The neck links a phone turner's driven base to its tilting arm. Heights are from the table, on the vertical pan axis.
- Ball bearing, 10 mm bore, at 64.3 to 69.3; the neck rests on its inner ring.
- The deck above has its top at 71.3 and a 15.5 hole, which the neck should cover without touching.
- Below the bearing a gear's bore tapers from 10 to 9.1. The gear must be able to slip round the neck. A washer, drawn up by a 3.5 x 25 thread-forming screw, sits against the neck's end at 44.75. On the washer, round the neck's end, a disc spring of 9.2 bore, pressed to 0.65 high, pushes the gear up against the bearing's inner ring with 210 N.
- Tilt axis: level, at 81.5. The arm's two cheeks, 19.8 apart, are squeezed on the neck with 225 N by an M4 screw.
- The arm's stop edges lie 10.6 before and behind the tilt axis, level with it when upright. They must stop it at 37° each way.
- Worst push: 30 N, 64 mm above the tilt axis.
- 200,000 a year.

The 30 N push acts 79 mm above the bearing's middle and bends the neck there with 2.36 N m. On a 10 mm section with a 2.9 mm screw hole that is 24 MPa. PC-ABS, injection moulded, carries that on a plain section with about half its strength in hand.

The corner at 69.3, where the bearing's seat meets the shoulder, needs more care. The push still bends the neck there with 2.29 N m, or 23.4 MPa, and the disc spring's 210 N adds 2.9 MPa of pull. A plain moulded corner, of about 0.1 radius, would raise this some 2.6 times, to 68 MPa, where PC-ABS takes about 50. So the corner has a radius of 0.7, sunk 0.7 into the shoulder's face to clear the bearing. That brings the factor to about 1.7 and the stress to 45 MPa, which PC-ABS carries with about a tenth in hand. The bearing seats on the outer 0.5 of the face, which the 210 N presses with 11 MPa.

Below the bearing the spindle tapers from 9.9 to 9 without a step, so there is no notch, and the gear can slip on it. A sleeve in the mould forms this length, so no seam crosses the bearing's seat. The screw hole is 4 wide for its first 10 mm; the thread bites only further up.

The lug between the cheeks is round on top, 7.5 in radius, and its flanks flare by 8°. A stop edge 10.6 out meets such a flank at 37°, since 10.6 × cos 45° = 7.5. The lug is cored from both sides down to a 2.4 mm web, to avoid sink marks.

A 21.4 mm collar covers the deck's hole with a gap of 0.3.

CAD program (CadQuery, mm):

```python
"""Neck."""

import math
import cadquery as cq

DRAFT = 0.6  # degrees, on deep walls along a pull
DECK_Z = 71.3
DECK_UNDER = DECK_Z - 2
BEARING_BORE = 10
BEARING_W = 5
BEARING_Z = DECK_UNDER - BEARING_W
SHOULDER_D = 12.6
SHOULDER_R = 0.7  # rounds the corner above the bearing's seat; sunk into the shoulder's face, clear of the bearing
SPINDLE_D = 9.9
SPINDLE_END_D = 9
SPINDLE_PILOT_Z = 55
OUTPUT_FACE = 5
OUTPUT_Z = 42.6
CLUTCH_H = 0.65
CLUTCH_Z = OUTPUT_Z + OUTPUT_FACE - 2.2  # the underside of the gear's web
SPINDLE_Z = CLUTCH_Z - CLUTCH_H
HINGE_Z = 81.5
LUG_R, LUG_W, LUG_FLARE, COLLAR_D, COLLAR_Z = 7.5, 19.8, 8, 21.4, DECK_Z + 0.3
M4_CLEAR = 4.3


def slope(angle):
    return math.tan(math.radians(angle))


def peg(at, d, z0, z1, draft=DRAFT, on="XY"):
    """A round boss or hole, d across at z0, that narrows toward z1 by its draft."""
    plane = cq.Plane.named(on)
    h = abs(z1 - z0)
    start = plane.toWorldCoords((at[0], at[1], z0))
    way = plane.zDir * math.copysign(1, z1 - z0)
    return cq.Workplane(obj=cq.Solid.makeCone(d / 2, d / 2 - h * slope(draft), h, start, way))


def pad(xs, ys, z0, z1, draft=DRAFT, on="XY"):
    """A rib, block or pocket that spans xs and ys at z0 and narrows toward z1 by its draft."""
    less = abs(z1 - z0) * slope(draft)
    w, h = xs[1] - xs[0], ys[1] - ys[0]
    return (
        cq.Workplane(on)
        .workplane(offset=z0)
        .center(sum(xs) / 2, sum(ys) / 2)
        .rect(w, h)
        .workplane(offset=z1 - z0)
        .rect(w - 2 * less, h - 2 * less)
        .loft(ruled=True)
    )


def pilot(at, z0, z1, d, size=0.3):
    """A cored hole for a thread-forming screw or a pin, with a chamfer at its mouth."""
    way = math.copysign(1, z1 - z0)
    return peg(at, d, z0, z1).union(peg(at, d + 2 * size, z0, z0 + way * (size + 0.1), 45))


def around(size):
    return -size / 2, size / 2


def lug_outline(wp, r, foot):
    """The lug seen along the tilt axis: round on top, with flanks that flare down to its foot."""
    touch_x = r * math.cos(math.radians(LUG_FLARE))
    touch_y = HINGE_Z + r * math.sin(math.radians(LUG_FLARE))
    toe = touch_x + (touch_y - foot) * slope(LUG_FLARE)
    return (
        wp.moveTo(touch_x, touch_y)
        .threePointArc((0, HINGE_Z + r), (-touch_x, touch_y))
        .lineTo(-toe, foot)
        .lineTo(toe, foot)
        .close()
    )


def lug(r, foot, x, length, draft=DRAFT):
    """The lug's outline drawn out from x toward +x, narrowing by its draft."""
    less = length * slope(draft)
    start = lug_outline(cq.Workplane("YZ").workplane(offset=x), r, foot)
    return lug_outline(start.workplane(offset=length), r - less, foot + less).loft(ruled=True)


web, floor = 1.2, COLLAR_Z + 2.4
# the lug is cored from both sides
pockets = (
    lug(LUG_R - 1.7, floor, web, LUG_W / 2, -DRAFT)
    .cut(peg((0, HINGE_Z), 7.6, web, LUG_W, on="YZ"))
    .cut(pad(around(2.2), (floor - 1, HINGE_Z), web, LUG_W, on="YZ"))
    .mirror("YZ", union=True)
)

collar = (
    cq.Workplane("XZ")
    .polyline([(0, COLLAR_Z), (COLLAR_D / 2, COLLAR_Z), (COLLAR_D / 2, COLLAR_Z + 0.5), (LUG_R, COLLAR_Z + 1.9), (0, COLLAR_Z + 1.9)])
    .close()
    .revolve(360, (0, 0, 0), (0, 1, 0))
)
neck = (
    lug(LUG_R, COLLAR_Z - 1, 0, LUG_W / 2 + 1)
    .mirror("YZ", union=True)
    .union(collar)
    .intersect(pad(around(LUG_W + 2 * (HINGE_Z - COLLAR_Z) * slope(DRAFT) - 0.04), around(40), COLLAR_Z, 100))
    .cut(pockets)
)
for way in (-1, 1):
    neck = neck.cut(peg((0, HINGE_Z), M4_CLEAR - 0.2, 0, way * LUG_W, -DRAFT, "YZ"))

# Shoulder, bearing seat and spindle
seat = BEARING_BORE / 2
mid = SHOULDER_R * math.sqrt(0.5)
spindle = (
    cq.Workplane("XZ")
    .moveTo(seat + SHOULDER_R, DECK_UNDER + SHOULDER_R)
    .threePointArc((seat + SHOULDER_R - mid, DECK_UNDER + mid), (seat, DECK_UNDER))
    .lineTo(seat, BEARING_Z + 0.5)
    .lineTo(SPINDLE_D / 2, BEARING_Z)
    .lineTo(SPINDLE_END_D / 2, SPINDLE_Z)
    .lineTo(0, SPINDLE_Z)
    .lineTo(0, COLLAR_Z)
    .lineTo(SHOULDER_D / 2, COLLAR_Z)
    .lineTo(SHOULDER_D / 2 - 0.05, DECK_UNDER)
    .lineTo(seat + SHOULDER_R + 0.05, DECK_UNDER)
    .close()
    .revolve(360, (0, 0, 0), (0, 1, 0))
    .faces("<Z")
    .edges()
    .chamfer(0.3)
)
neck = (
    neck.union(spindle)
    .cut(pilot((0, 0), SPINDLE_Z, SPINDLE_PILOT_Z, 4))
    .cut(pilot((0, 0), SPINDLE_PILOT_Z, COLLAR_Z + 0.8, 2.9))
)

result = neck
```
